Six posts hold the upper deck of an indoor wheeled robot over its chassis, and we need 600 a year. Each stands between two horizontal steel plates whose facing sides must be 128 mm apart: the lower plate is 5 mm thick, the upper one 4 mm, and both have a 6.6 mm hole on the post's axis that can be reached from outside. A post carries about 100 N, in push or pull, when somebody pushes the robot at chest height; its neighbours leave it a space 24 mm across.

The only exact demand is the 128 mm between the plates, and 100 N along the axis is little. What really loads the post is the screw at each end, so I size it for that.

I turn it from 16 mm round bar in 6061-T6 and face both ends to length. Each end has a blind M6 thread 16 mm deep, in a core hole that runs 3 mm further for the tap. An M6 x 16 screw then gets 11 mm of thread through the lower plate and 12 mm through the upper one, without touching the bottom.

The end face has a 0.5 mm chamfer, so it bears from 15 mm across down to the plate's 6.6 mm hole, about 142 mm2. A screw tightened to 9 kN presses it with some 63 MPa, well within the alloy's strength. The diameter also leaves 5 mm of wall round the thread and stays inside the 24 mm allowed.

The model, in OpenSCAD:

```openscad
// Deck post.

$fn = 96;

POST_LENGTH = 128;
POST_D = 16;
LEAD_IN = 0.5;

// thread, core and depth at each end
d = 6;
core = 5;
depth = 16;

eps = 0.01;

// A turned blank with a lead-in at each end.
module turned_blank(d, length) {
    r = d / 2;
    rotate_extrude()
        polygon([
            [0, 0],
            [r - LEAD_IN, 0],
            [r, LEAD_IN],
            [r, length - LEAD_IN],
            [r - LEAD_IN, length],
            [0, length]
        ]);
}

// A threaded hole going up from z = 0, with its core drilled deeper.
module threaded_hole() {
    translate([0, 0, -eps]) {
        cylinder(d = d, h = depth + eps);
        cylinder(d = core, h = depth + 3 + eps);
    }
}

difference() {
    turned_blank(POST_D, POST_LENGTH);
    threaded_hole();
    translate([0, 0, POST_LENGTH])
        mirror([0, 0, 1])
            threaded_hole();
}
```
